Between the sole and the deck of a measuring machine's moving leg, 34 mm apart, this piece carries 2.3 kN while a fixed dust band runs lengthwise through it. Measured from the sole's top, the band is 160 mm wide and 1 mm thick with its upper face at 32 mm, and it may sag by 2 mm; the sole is 196 mm wide and 330 mm long. At each end of the travel a damper with an 18 mm cap pushes back with about 200 N on the middle line, 11.5 mm above the sole: at the rear on this piece itself, at the front on a 20 mm round pin that is joined to it. It works under a cover, indoors, and 100 are needed a year.

The load has to pass on either side of the band, so I need two strong side walls and something low to tie them together. A slice of box tube, 180 × 260 × 8 mm, gives both. It is sawn to 34 mm and stands on the sole with 8 mm to spare on each side for the weld.

A notch 163 mm wide and 10 mm deep is cut in the top of the front and rear walls. The band gets 1.5 mm on each side and 7 mm below, more than its sag. The side walls keep their full height. With 260 × 8 mm each they see about 0.6 MPa, so they add hardly any spring to the leg.

Under the notch, 24 mm of the end walls remains. That is enough for the damper's 18 mm cap and for the pin. But the cap reaches down to 2.5 mm above the sole and the pin to 1.5 mm, where a weld bead would be in their way. So the weld to the sole must leave out the middle 40 mm of both end walls. Steel S235 welds readily to plates above and below.

The part in build123d (millimetres):

```python
"""Leg plinth. The sole's top is at z = 69.5; y runs along the dust band, with the rear at +y."""

from typing import NamedTuple
from build123d import *

CUT = Mode.SUBTRACT
SHEET = 1.5
HEAVY_SHEET = 2
PLATE = 20
BALL_R = 4
SOCKET_DEPTH = 7
PAD_LIFT = 5
RAIL_H = 100
GUIDE_TOP = 225
GUIDE_SLOT = 75
BAND_W = 2 * GUIDE_SLOT + 10
BAND_BAR = 20
BAND_TOP = GUIDE_TOP - SHEET - HEAVY_SHEET - BAND_BAR
SOLE_T = 19.5
PLINTH = (180, 260)
PLINTH_WALL = 8
DECK_GAP = 2
BAND_NOTCH = (BAND_W + 3, 10, 5)


class Pad(NamedTuple):
    """An air pad: z = 0 is the stone that it floats on, and its hose leaves along x."""

    name: str
    d: float
    h: float
    graphite: float
    grooves: tuple
    port: float

    @property
    def ball(self):
        return self.h - SOCKET_DEPTH + BALL_R

    @property
    def seat(self):
        return self.h + PAD_LIFT


LARGE = Pad("Large", 100, 25, 4.5, (34, 20), 15)


def both(size, middle=0):
    return (middle - size / 2, middle + size / 2)


FOOT_WEB = LARGE.seat
FOOT_TOP = FOOT_WEB + PLATE
SOLE_TOP, DECK_UNDER = FOOT_TOP + SOLE_T, BAND_TOP - RAIL_H + DECK_GAP


def sketch_plane(axis, span):
    """The plane across an axis where a span begins; its points are (y, z), (x, z) or (x, y)."""
    return {"X": Plane.YZ.offset(min(span)), "Y": Plane.XZ.offset(-max(span)), "Z": Plane.XY.offset(min(span))}[axis]


def outline(points, radii):
    with BuildSketch() as sketch:
        Polygon(*points, align=None)
        for point, radius in zip(points, radii):
            if radius:
                fillet(sketch.vertices().sort_by_distance(Vector(point))[0], radius)
    return sketch.sketch


def pull(sketch, axis, span, mode=Mode.ADD):
    plane = sketch_plane(axis, span)
    extrude(plane * sketch, amount=max(span) - min(span), dir=plane.z_dir, mode=mode)


def prism(axis, points, span, radius=0, mode=Mode.ADD):
    pull(outline(points, radius if isinstance(radius, list) else [radius] * len(points)), axis, span, mode)


def rectangle(u, v):
    return [(min(u), min(v)), (max(u), min(v)), (max(u), max(v)), (min(u), max(v))]


def box_tube(axis, u, v, span, wall):
    prism(axis, rectangle(u, v), span, 2 * wall)
    prism(axis, rectangle((u[0] + wall, u[1] - wall), (v[0] + wall, v[1] - wall)), span, wall, CUT)


with BuildPart() as plinth:
    box_tube("Z", both(PLINTH[0]), both(PLINTH[1]), (SOLE_TOP, DECK_UNDER), PLINTH_WALL)
    prism("Y", rectangle(both(BAND_NOTCH[0]), both(2 * BAND_NOTCH[1], DECK_UNDER)), both(PLINTH[1]), BAND_NOTCH[2], CUT)  # the dust band runs through

result = plinth.part
```
